Inside a survey boat's hull, the forward equipment floor carries the power board and the front part of the battery. One per boat.

Datum: the front bearer, on the centreline. All in mm.
- Bearers: at 0 and 154 aft, with 4.2 tapping screws at ±49. They are welded in by hand, so their place varies by about half a millimetre.
- Power board: four M3, 15 ahead and 55 aft, at ±37.
- Battery end stop: two 4.2 tapping screws from below, 74.3 aft, at ±28.
- Battery strap: 20 wide, 115 aft, passing down each side of a battery 80 wide.
- The next floor begins 165 aft.

The floor goes in through a hatch 286 x 117. It may see 55 N spread over it, and must not react to damp.

A flat panel with many holes and no tool cost is router work; a 3 mm cutter makes every hole and slot. A laser would melt the edges of ABS and give off poisonous fumes. ABS sheet does not swell in damp and takes screws without cracking easily.

The width is 112 mm, so it drops through the 117 mm hatch with a little to spare. It runs from 25 mm ahead of the datum to 163 mm aft, 2 mm short of the next floor. The corners have a 12 mm radius.

At 4 mm thick, 55 N spread between the bearers makes 55 x 154 / 8 = 1.06 N m, or 3.5 MPa. It would sag about 2 mm, which harms nothing.

Hole sizes follow what each must forgive. The bearer holes are 5.5 mm for a 4.2 mm screw, because the bearers are welded by hand. The stop's are 4.5 mm and the board's 3.4 mm. Two slots, 25 x 4 mm, lie right beside the battery, so the strap pulls straight down.

The model, in build123d:

```python
"""Fore floor.

x runs aft from its front edge, which lies 25 ahead of the front bearer; its underside is z = 0.
The constants count x from the boat's bow, where the front bearer is at 535.
"""

from build123d import *

CLEAR = {3: 3.4, 4: 4.5, 5: 5.5}  # clearance holes
BEARER_X = (535, 689, 709, 780, 912)
FLOOR_SCREW_Y = 49
FLOOR_W = 112
FLOOR_T = 4
FLOOR_CORNER = 12
FORE_FLOOR_X = (510, 698)
BATTERY_SIZE = (195, 80, 55)
BATTERY_X = 715
PAD_GAP = 2.2
STOP_SIZE = (12, 80, 32)
STOP_SCREW_Y = 28
STOP_X = [BATTERY_X + s * (BATTERY_SIZE[0] / 2 + PAD_GAP + STOP_SIZE[0] / 2) for s in (-1, 1)]
STRAP_X = (650, 758)
STRAP_W = 20
BOARD_X = 555
BOARD_HOLES = (70, 74)
PHASE_AT = (736, 49)
PHASE_SECTION = (14, 13)
PHASE_L = 16
PHASE_TIE = (3.6, 1)
SIDES = (-1, 1)


def square(pitch_x, pitch_y=None):
    """The four corners of a hole pattern."""
    return [(a * pitch_x / 2, b * (pitch_y or pitch_x) / 2) for a in SIDES for b in SIDES]


STOP_SCREWS = [(x, s * STOP_SCREW_Y) for x in STOP_X for s in SIDES]
BOARD_SCREWS = [(BOARD_X + x, y) for x, y in square(*BOARD_HOLES)]
FLOOR_SCREWS = [(x, s * FLOOR_SCREW_Y) for x in BEARER_X for s in SIDES]
span = FORE_FLOOR_X
holes = BOARD_SCREWS

within = lambda spots: [(x - span[0], y) for x, y in spots if span[0] < x < span[1]]
with BuildPart() as floor:
    with BuildSketch():
        RectangleRounded(span[1] - span[0], FLOOR_W, FLOOR_CORNER, align=(Align.MIN, Align.CENTER))
        with Locations(*within(FLOOR_SCREWS)):  # wide, as the bearers are welded in
            Circle(CLEAR[5] / 2, mode=Mode.SUBTRACT)
        with Locations(*within(STOP_SCREWS)):
            Circle(CLEAR[4] / 2, mode=Mode.SUBTRACT)
        with Locations(*within(holes)):
            Circle(CLEAR[3] / 2, mode=Mode.SUBTRACT)
        with Locations(*within([(x, s * (BATTERY_SIZE[1] / 2 + 2)) for x in STRAP_X for s in SIDES])):
            SlotOverall(STRAP_W + 5, 4, mode=Mode.SUBTRACT)
        for spot in within([(PHASE_AT[0] - PHASE_L / 2, PHASE_AT[1] - PHASE_SECTION[0] / 2 - 1.5)]):
            with Locations(spot):
                SlotOverall(PHASE_TIE[0] + 4, 4, mode=Mode.SUBTRACT)
    extrude(amount=FLOOR_T)

result = floor.part
```
